A round pedestal has a gap in its wall, through which its cables are connected and serviced. This piece shuts the gap and carries the connectors and a small door. Heights are from the pedestal's foot plate, on the gap's centre line, in millimetres.

- Gap: 630 high, 173 wide between its outer edges; steel wall 10 thick.
- Power connector, at height 86: body 33 × 84, four M4 screws at ±16 across and ±51.5 up.
- Signal connector, at 157: body 19 across, four M3 screws at ±10 both ways.
- Door, centred at 385: 170 × 404, eight M5 screws at ±74 across and ±64 and ±191 up, on a gasket.
- A hand with a plug must pass behind the door.
- Plugs are pulled with up to 200 N.
- Dusty workshop; 40 a year.

Flat plate does this job, since the gap's two outer edges lie in one plane. The piece is 180 × 630 mm, so it overlaps the gap by 3.5 mm on each side, and is welded there and at both ends.

Its thickness is set by the threads. In 4 mm of S235, an M5 screw has five turns and an M3 eight, so connectors and door need no nuts behind them. That matters, because nobody can hold a nut inside once the pedestal is closed.

The door's opening is 126 × 360 mm, with corners rounded at 10. It leaves a land of 27 mm at each side, and the door's screws stand 11 mm from the opening, with room for a gasket on both sides of them.

All openings are cut by laser in one pass, and the threads are then cut in a jig.

The model, in build123d:

```python
"""Socket plate. y points up, and y = -100 is at the foot plate; x = 46 is the gap's centre line, and z = 0 lies on the gap's outer edges."""

import math
from build123d import *

def grid(xs, ys):
    return [(x, y) for x in xs for y in ys]


def both(v):
    return (-v, v)


PANEL_T = 4
POWER_AT, POWER_CUT, POWER_SCREWS = (46, -14), (35, 86), grid(both(16), both(51.5))  # housing size 16B
SIGNAL_AT, SIGNAL_CUT, SIGNAL_SCREWS = (46, 57), 20, grid(both(10), both(10))
DRUM_H = 630
SOCKET_PLATE_W = 180
SOCKET_LOW = 100
DOOR_AT = (POWER_AT[0], 285)
DOOR_OPENING = (126, 360)
DOOR_SCREWS = grid(both(74), (-191, -64, 64, 191))
DOWN = (Align.CENTER, Align.CENTER, Align.MAX)
HERE = Location()
CUT = Mode.SUBTRACT


def lift(z):
    return Pos(0, 0, z)


def moved(spots, to):
    return [(x + to[0], y + to[1]) for x, y in spots]


def holes(face, spots, d, depth):
    with Locations(face), Locations(*spots):
        Cylinder(d / 2, depth, align=DOWN, mode=CUT)


def slab(face, sketch, depth, mode=Mode.ADD):
    """A sketch on a face, extruded along its normal (against it if depth is negative)."""
    add(face * Solid.extrude(sketch, (0, 0, depth)), mode=mode)


def oblong(w, h, r, at=(0, 0)):
    return band([(at[0] + sx * (w / 2 - r), at[1] + sy * (h / 2 - r), r) for sx, sy in ((1, 1), (-1, 1), (-1, -1), (1, -1))])


def block(x, y, z):
    return Solid.make_box(x[1] - x[0], y[1] - y[0], z[1] - z[0], Plane((x[0], y[0], z[0])))


def rim_angles(circles):
    """The direction in which each straight of a band faces."""
    pairs = zip(circles, circles[1:] + circles[:1])
    return [math.atan2(b[1] - a[1], b[0] - a[0]) - math.acos((a[2] - b[2]) / math.dist(a[:2], b[:2])) for a, b in pairs]


def band(circles, inset=0.0):
    """The face inside a band stretched round circles (x, y, r), listed anticlockwise."""
    angles, edges = rim_angles(circles), []
    on = lambda c, a: (c[0] + (c[2] - inset) * math.cos(a), c[1] + (c[2] - inset) * math.sin(a))
    for k, c in enumerate(circles):
        start, end = angles[k - 1], angles[k]
        edges.append(Edge.make_three_point_arc(on(c, start), on(c, start + (end - start) % math.tau / 2), on(c, end)))
        edges.append(Edge.make_line(on(c, end), on(circles[(k + 1) % len(circles)], end)))
    return Face(Wire(edges))


def socket_holes():
    top = lift(PANEL_T)
    slab(HERE, oblong(*POWER_CUT, 3, POWER_AT), PANEL_T, CUT)
    holes(top, moved(POWER_SCREWS, POWER_AT), 4, PANEL_T)
    holes(top, [SIGNAL_AT], SIGNAL_CUT, PANEL_T)
    holes(top, moved(SIGNAL_SCREWS, SIGNAL_AT), 3, PANEL_T)


with BuildPart() as plate:
    add(block([DOOR_AT[0] + x for x in both(SOCKET_PLATE_W / 2)], (-SOCKET_LOW, DRUM_H - SOCKET_LOW), (0, PANEL_T)))
    socket_holes()
    slab(HERE, oblong(*DOOR_OPENING, 10, DOOR_AT), PANEL_T, CUT)
    holes(lift(PANEL_T), moved(DOOR_SCREWS, DOOR_AT), 5, PANEL_T)

result = plate.part
```
